For changing torches on the welding robot we need the removable half of the holder. Origin on the torch axis at the underside, x away from the robot.

The fixed half is 44 mm wide and 37 high, its face at x = -0.5, with four M4 threads 13 mm deep at y = ±16.5, z = 9 and 28. Between the halves lies a slit insulating bush, 26 mm outside, with its slit toward you; it has to close firmly on the torch shank. The bush's flange, 34 mm across, rests on top at z = 37.

A welder takes this part off with a hex key, in gloves, so nothing should catch on them. The torch and whatever hangs on it weigh up to 5 kg. Spatter lands here. One per robot, 300 robots a year.

Grip comes from the gap. The cap's face stands 0.5 mm off the torch axis, so with the fixed half 1 mm stays open, and all the screw force goes into the bush and closes its slit.

The cap is a block of 6061, 44 wide and 37 high to match its partner, and 17.5 mm thick. That leaves 5 mm of metal over the 26 mm half bore.

Four M4 screws sit in counterbores 4.5 mm deep, so their 4 mm heads end below the surface, out of the way of gloves and most spatter. There are 13 mm under each head, and a 25 mm screw then has 11 mm of thread in the fixed half. All four edges of the outer face have 1 mm chamfers for the same gloves; with only the upright two chamfered, 42 mm of square edge at the top and again at the bottom could catch a glove. The top chamfer starts 17 mm from the torch axis, right at the rim of the bush's flange, so the flange loses none of its seat.

Milling needs two set-ups: one for the outside with the counterbores, one for the bore.

CAD program (FreeCAD, mm):

```python
"""Clamp cap. The origin is the centre of the robot's tool flange face: the torch axis stands at x = 187, the underside at z = -166."""

import FreeCAD as App
import Part
from FreeCAD import Vector

CLEARANCE = {2.5: 2.9, 3: 3.4, 4: 4.5, 6: 6.6, 8: 9}
COUNTERBORE = {3: 6, 4: 8, 6: 11}
CLAMP_SINK = 4.5
BRACKET_W = 44
FOOT_Z = -166
TORCH_X, CLAMP_H, CLAMP_OUT, CLAMP_GAP, CLAMP_SCREWS = 187, 37, 205, 1, (33, 19)
BUSH_D = 26
INWARD = Vector(-1, 0, 0)


def clamp_screw_places(x):
    return [Vector(x, a * CLAMP_SCREWS[0] / 2, FOOT_Z + (CLAMP_H + b * CLAMP_SCREWS[1]) / 2) for a in (-1, 1) for b in (-1, 1)]


face = TORCH_X + CLAMP_GAP / 2
part = Part.makeBox(CLAMP_OUT - face, BRACKET_W, CLAMP_H, Vector(face, -BRACKET_W / 2, FOOT_Z))
outer_edges = [e for e in part.Edges if e.CenterOfMass.x > CLAMP_OUT - 0.01]
part = part.makeChamfer(1, outer_edges)  # all round the outer face, for gloves; it ends at the rim of the bush's flange

cutters = [Part.makeCylinder(BUSH_D / 2, CLAMP_H + 2, Vector(TORCH_X, 0, FOOT_Z - 1))]
for place in clamp_screw_places(CLAMP_OUT):
    cutters.append(Part.makeCylinder(CLEARANCE[4] / 2, 20, place, INWARD))
    cutters.append(Part.makeCylinder(COUNTERBORE[4] / 2, CLAMP_SINK, place, INWARD))
for cutter in cutters:
    part = part.cut(cutter)

result = part.removeSplitter()
Part.show(result)
```
